A toy punching ball, 59 mm in diameter, stands in a metal cup on top of a soft spring. It is made as two halves that meet at the equator. This task is the lower half, 50,000 a year.

Distances are from the ball's centre, toward the cup.
- The upper half is a shell with an inside radius of 28.5 mm, open at the equator. The halves must line up by themselves and be closed for good.
- The cup's rim lies at 26 mm. Inside, the cup is 28.2 mm across at the rim and narrows by 0.23 mm in radius per millimetre of depth. This cone is straight for 2.7 mm, then curves inward.
- Blows are light, under 0.5 N, but there are hundreds of thousands of them, from the side.
- The spring only just holds the ball upright, so this half may weigh no more than 8 g.

Weight decides the wall. In high-impact polystyrene, 1 mm thick and up to 2.1 mm near the seam, this half comes to about 7 g; the material moulds thin, takes knocks and can be cemented.

At the equator a lip, 2 mm long and 1 mm thick, enters the other half with 0.1 mm of clearance. It centres the two and gives the cement a lap instead of a bare edge. The radius at the lip's root is only 0.1 mm, no wider than that clearance: one of 0.25 mm would catch the other half's inner edge and hold the seam about 0.05 mm open.

A sphere would touch the cup only along its rim, a poor joint for blows from the side. So a ring stands up round the pole and reaches 2.7 mm into the cup, just as deep as the cone is straight. Its outside follows the cone with a 0.05 mm gap for cement, which gives about 230 mm² of bond. The ring is 0.7 mm thick at its tip and about 1.2 mm at its root.

The mould parts at the seam. The gate is at the pole, where the cup hides it.

The part in build123d (millimetres):

```python
"""Ball bottom. Lies dome up; its lip is cemented inside the top half, and its ring inside the cup."""

import math
from build123d import *

TIN = 0.3
BALL_D, BALL_Z, BALL_WALL, BALL_LIP = 59, 146.5, 1, 2
CUP_D = 29
CUP_H = 10
CUP_Z = 110.5
CUP_PROFILE = [(CUP_D / 2 + 0.5, -2.5), (13, 6.3, 7), (4, CUP_H, 3), (0, CUP_H)]
BALL_RING, CEMENT = 2.7, 0.05  # a ring under the ball goes so deep into the cup


def polar(centre, radius, angle):
    return centre[0] + radius * math.cos(math.radians(angle)), centre[1] + radius * math.sin(math.radians(angle))


def filleted(corners, closed=False):
    """Lines and arcs through corners (x, y, z), each rounded by its fourth number if it has one."""
    points, edges, spans = [Vector(*c[:3]) for c in corners], [], []
    for k, p in enumerate(points):
        radius = corners[k][3] if len(corners[k]) > 3 else 0
        if not radius:
            spans.append((p, None, p))
            continue
        u, v = (points[k - 1] - p).normalized(), (points[(k + 1) % len(points)] - p).normalized()
        half = math.acos(u.dot(v)) / 2
        spans.append((p + u * (radius / math.tan(half)), p + (u + v).normalized() * (radius / math.sin(half) - radius), p + v * (radius / math.tan(half))))
    for k, (start, middle, end) in enumerate(spans):
        if middle is not None:
            edges.append(Edge.make_three_point_arc(start, middle, end))
        if (closed or k + 1 < len(spans)) and ((ahead := spans[(k + 1) % len(spans)][0]) - end).length > 1e-6:
            edges.append(Edge.make_line(end, ahead))
    return edges


def outline(corners):
    """The face inside corners (x, y) or (x, y, radius)."""
    face = Face(Wire(filleted([(c[0], c[1], 0, *c[2:]) for c in corners], closed=True)))
    return face if face.normal_at().Z > 0 else -face


inside, rim = BALL_D / 2 - BALL_WALL, BALL_Z - CUP_Z - CUP_H
lip, cone = inside - 0.1, (CUP_PROFILE[0][0] - CUP_PROFILE[1][0]) / (CUP_PROFILE[1][1] - CUP_PROFILE[0][1])
bore, mouth = lip - BALL_WALL, CUP_PROFILE[0][0] + cone * CUP_PROFILE[0][1] - (TIN + CEMENT) * math.hypot(1, cone)
root, crown = math.sqrt(inside**2 - (bore - 0.15) ** 2), mouth - cone * BALL_RING
with BuildPart() as half:
    with BuildSketch(Plane.XZ) as profile:
        with BuildLine():
            ThreePointArc((BALL_D / 2, 0), polar((0, 0), BALL_D / 2, 45), (0, BALL_D / 2))
            Line((0, BALL_D / 2), (0, inside))
            ThreePointArc((0, inside), polar((0, 0), inside, 45), (bore - 0.15, root))
            Polyline((bore - 0.15, root), (bore, -BALL_LIP), (lip - 0.05, -BALL_LIP), (lip, 0), (BALL_D / 2, 0))
        make_face()
        fillet(profile.vertices().sort_by_distance((lip, 0, 0))[0], 0.1)  # no wider than the lip's clearance, so that the seam closes
        add(outline([(mouth + cone * 0.5, rim - 0.5), (crown, rim + BALL_RING), (crown - 0.7, rim + BALL_RING), (crown - 0.8, rim + 0.2)]))
        fillet([v for v in profile.vertices() if abs(v.Y - rim) < BALL_RING - 0.1 and abs(math.hypot(v.X, v.Y) - BALL_D / 2) < 0.01], 0.25)
    revolve(axis=Axis.Z)

result = half.part
```
